- The opening through which a multicopter's 10 L spray tank is filled.
- Datum: the tank's outer face; z up. The tank is HDPE with a 3 mm wall and a 67 mm hole, on a shoulder 88 mm wide.
- The joint to the tank must be tight for good against pesticide and liquid fertiliser.
- The cap has an M72 x 3 thread and a flat rubber seal, 58 mm inside, 69.6 mm outside and 2 mm thick, that presses on the rim at z = 27 and is squeezed there by 0.3 mm. Its skirt is 98 mm across and comes down to z = 9.
- A basket screen hangs inside: 61 mm across below its rim, which is 64.4 mm across and 1.5 mm thick. It lifts out by hand and must not disturb the seal.
- Opened at every refill, by gloved hands.
- 400 a year.

Glue hardly holds on polyethylene, so the permanent joint is a weld, and that fixes the material: HDPE, like the tank. A round neck can be spin-welded. I turn it from thick pipe, as 400 a year don't justify a mould with a thread.

A 67 mm spigot, 3 mm long, centres it in the hole. Above it a 78 mm flange gives the weld its face and the tool its grip. It is 8 mm high, so the cap's skirt passes 1 mm above it.

The M72 x 3 thread runs from z = 13 to the rim, about four turns, with a 68 mm relief below it for the tool to run out. The 2 mm chamfer on top helps the cap to start.

The bore is 62 mm, which leaves the basket half a millimetre all round. Its rim drops into a recess 65 mm wide and 2.2 mm deep and so lies 0.7 mm below the top. It needs that depth: the neck's own ring, 1.5 mm wide, sinks 0.3 mm into the seal, which in a recess of 1.7 mm would bear on the screen too, by 0.1 mm. At 2.2 mm the screen lies 0.4 mm clear of the seal, which meets only the ring and closes with or without the screen.

CAD program (CadQuery, mm):

```python
"""Filler neck. Spin-welded into the shoulder; z = 0 lies on the tank. M72 x 3."""

import cadquery as cq

LEAD_IN = 0.5
TANK_TOP = 313
TANK_WALL = 3
NECK_D = 72
NECK_TOP = 340
NECK_BORE = 62
NECK_FLANGE, NECK_RELIEF, SCREEN_SEAT, NECK_SPIGOT = (78, 8), (68, 5), (65, 2.2), 67  # diameter and height

NECK_H, NECK_CHAMFER = NECK_TOP - TANK_TOP, 2

bore, spigot, flange, relief, crest = (size / 2 for size in (NECK_BORE, NECK_SPIGOT, NECK_FLANGE[0], NECK_RELIEF[0], NECK_D))
seat, run_out = NECK_FLANGE[1], NECK_FLANGE[1] + NECK_RELIEF[1]
neck = (
    cq.Workplane("XZ")
    .polyline([(bore, -TANK_WALL), (spigot, -TANK_WALL), (spigot, 0), (flange, 0), (flange, seat), (relief, seat), (relief, run_out), (crest, run_out), (crest, NECK_H), (bore, NECK_H)])
    .close()
    .revolve(360, (0, 0, 0), (0, 1, 0))
)
neck = neck.faces(">Z").edges(cq.selectors.RadiusNthSelector(-1)).chamfer(NECK_CHAMFER)
neck = neck.faces("<Z").edges(cq.selectors.RadiusNthSelector(-1)).chamfer(LEAD_IN)
# the screen lies clear of the cap's seal, into which the rim sinks 0.3 mm
neck = neck.faces(">Z").workplane(origin=(0, 0, NECK_H)).hole(*SCREEN_SEAT)

result = neck
```
